Needed: 900 a year of a piece that holds two angular contact bearings in their housing and carries the shaft seal behind them.

- Datum: rear face of the bearings, distances measured backwards.
- Housing: M45 x 1.5 thread from 2 to 9 mm, where the housing ends.
- Bearing outer ring: 42 outside, 35.8 inside at this face. The inner ring, 26 across here, turns and must not be touched.
- Shaft sleeve: 22 mm, turning at 3000 rpm, 9.5 long. A lock nut 28 across turns behind it.
- Seal: 22 x 32 x 7, pressed in from behind.
- Thrust of up to 7.2 kN pushes backwards on the outer ring.
- It is tightened to 60 N m from behind, by hand, before the shaft goes in.
- Indoor dust and belt debris lie behind it.

All the thrust lands on this nut, so it is C45 with the full 7 mm of M45 x 1.5 that the housing offers. A nose 41.5 across and 2 long reaches past the thread and presses only on the outer ring. Inside 36 mm its face is cut back 0.5 mm, which keeps it off the turning inner ring.

The overall length is 9 mm, flush with the housing and 0.5 mm clear of the lock nut. The seal's seat, 32 H8 and 7.3 deep, takes up most of that and leaves a 1.2 mm web to stop the seal.

There is no room for flats, so two 3 mm holes on a 37.5 circle take a pin spanner. At 60 N m each pin pushes with 60 / 0.0375 = 1,600 N, or 133 MPa on a hole 4 deep, which steel stands. Thread and nose are turned off the bar in one hold, then the seal's seat and the holes from behind.

CAD program (OpenSCAD, mm):

```openscad
// Ring nut. Its rear end lies on z = 0; its nose, on top, clamps the bearings' outer rings at z = 9.

$fn = 96;

LEAD_IN = 0.5;
THREAD_CHAMFER = 1.1;
ABUTMENT_D = 36;
RING_THREAD = 45;
RING_L = 9;
RING_NOSE_D = 41.5;
RING_NOSE_L = 2;
RING_PASSAGE = 26;
RING_PIN_D = 3;  // for a pin spanner
RING_PIN_CIRCLE = 37.5;
RING_PIN_DEPTH = 4;
LIP_SEAL_D = 32;
LIP_SEAL_SEAT = 7.3;
eps = 0.01;


// Half section of a round piece, from corners given as [diameter, z].
module section(corners) {
    polygon([for (c = corners) [c[0] / 2, c[1]]]);
}


difference() {
    rotate_extrude()
        section([
            [LIP_SEAL_D + 2 * LEAD_IN, 0],
            [RING_THREAD - 2 * THREAD_CHAMFER, 0],
            [RING_THREAD, THREAD_CHAMFER],
            [RING_THREAD, RING_L - RING_NOSE_L - THREAD_CHAMFER],
            [RING_THREAD - 2 * THREAD_CHAMFER, RING_L - RING_NOSE_L],
            [RING_NOSE_D, RING_L - RING_NOSE_L],
            [RING_NOSE_D, RING_L],
            [ABUTMENT_D, RING_L],
            [ABUTMENT_D, RING_L - 0.5],
            [RING_PASSAGE, RING_L - 0.5],
            [RING_PASSAGE, LIP_SEAL_SEAT],
            [LIP_SEAL_D, LIP_SEAL_SEAT],
            [LIP_SEAL_D, LEAD_IN]
        ]);

    for (a = [0, 180])
        rotate([0, 0, a])
            translate([RING_PIN_CIRCLE / 2, 0, -eps])
                cylinder(d = RING_PIN_D, h = RING_PIN_DEPTH + eps);
}
```
